The last gear of a servo's train sits on the output shaft and must pass 11.8 N·m at the peak, and about 24 N·m if the arm jams.

It meshes with a case-hardened pinion: 12 teeth, module 0.7, 20° pressure angle, profile shift +0.4, 17.15 mm between axes, ratio 37 : 12. The shaft's seat is 10.025 mm across, with a 3 mm wide key, 8 mm long, that stands 1.2 mm out of it. A collar on the shaft stops the gear on one side.

Between the thrust face below and the next wheel above there are 9.7 mm. The shaft and that wheel each float 0.15 mm either way. The nearest rib of the housing stands 14.2 mm from the axis. The gear turns at up to 55°/s, in grease. We make 3,000 a year.

At the peak the teeth carry 11.8 / 0.01295 = 911 N, so width is worth having. The face is 9 mm: with 0.15 mm of play below, it leaves 0.55 mm under the next wheel. That gives 911 / (9 × 0.7) = 145 MPa, about 350 MPa at the tooth root with a form factor of 2.4. The steel is 16MnCr5, hobbed and case-hardened like its pinion.

Thirty-seven teeth with a shift of -0.4 keep the centres at 17.15 mm. The tips are at 26.7 mm diameter, 0.9 mm clear of the rib.

The 10 mm bore is pressed on to the seat with 0.025 mm of grip. A keyway 3 mm wide and 1.4 mm deep backs up the press fit in a jam and clears the key's top by 0.2 mm. It is broached through, and 5.4 mm of steel remains between it and the tooth roots. The bore is ground after hardening.

CAD program (CadQuery, mm):

```python
"""Output gear."""

from math import acos, atan, cos, pi, radians, sin, sqrt, tan
import cadquery as cq

PRESSURE_ANGLE = 20
BACKLASH = 0.03
PINION_TEETH, SHIFT, TIP_CUT = 12, 0.4, 0.1  # in modules; the pinions' tips are turned down, for a land of 0.4 modules or more
OUTPUT_GEAR = dict(module=0.7, teeth=37, shift=-SHIFT)
OUTPUT_GEAR_W = 9
OUTPUT_GEAR_BORE = 10
EDGE_BREAK = 0.2


def pitch_r(module, teeth, shift, helix=0):
    return module * teeth / 2 / cos(radians(helix))


def tip_d(gear):
    cut = TIP_CUT if gear["teeth"] == PINION_TEETH else 0
    return 2 * (pitch_r(**gear) + gear["module"] * (1 + gear["shift"] - cut))


KEY_W = 3
KEYWAY_DEPTH = 1.4


def revolved(points):
    """A round solid about Z from its (radius, z) outline."""
    return cq.Workplane("XZ").polyline(points).close().revolve(360, (0, 0, 0), (0, 1, 0))


def gear_outline(module, teeth, shift, helix=0):
    """Involute teeth with round roots; the first tooth points along X."""
    r, alpha = pitch_r(module, teeth, shift, helix), radians(PRESSURE_ANGLE)
    base, tip, root = r * cos(alpha), tip_d(dict(module=module, teeth=teeth, shift=shift, helix=helix)) / 2, r - module * (1.25 - shift)
    half = (pi / 2 + 2 * shift * tan(alpha) - BACKLASH / module) / teeth + tan(alpha) - alpha
    rolls = [tan(acos(base / tip)) * k / 5 for k in (0, 2, 3, 4, 5)]
    flank = [(base * sqrt(1 + t * t), half - t + atan(t)) for t in rolls]

    def at(radius, angle):
        return radius * cos(angle), radius * sin(angle)

    outline = cq.Workplane("XY")
    for k in range(teeth):
        a, step = 2 * pi * k / teeth, 2 * pi / teeth
        rising, falling = [at(p, a - b) for p, b in flank], [at(p, a + b) for p, b in reversed(flank)]
        outline = (
            outline.spline(rising)
            .threePointArc(at(tip, a), falling[0])
            .spline(falling)
            .threePointArc(at(root, a + step / 2), at(base, a + step - half))
        )
    return outline.close()


def bore(d, length, lead_in=EDGE_BREAK):
    """A through bore, chamfered at both mouths."""
    r = d / 2
    return revolved([(0, 0), (r + lead_in, 0), (r, lead_in), (r, length - lead_in), (r + lead_in, length), (0, length)])


def spur_wheel(gear, width, hole):
    return gear_outline(**gear).extrude(width).cut(bore(hole, width))


keyway = cq.Workplane("XY").box(
    OUTPUT_GEAR_BORE / 2 + KEYWAY_DEPTH, KEY_W, OUTPUT_GEAR_W, centered=(False, True, False)
)

result = spur_wheel(OUTPUT_GEAR, OUTPUT_GEAR_W, OUTPUT_GEAR_BORE).cut(keyway)
```
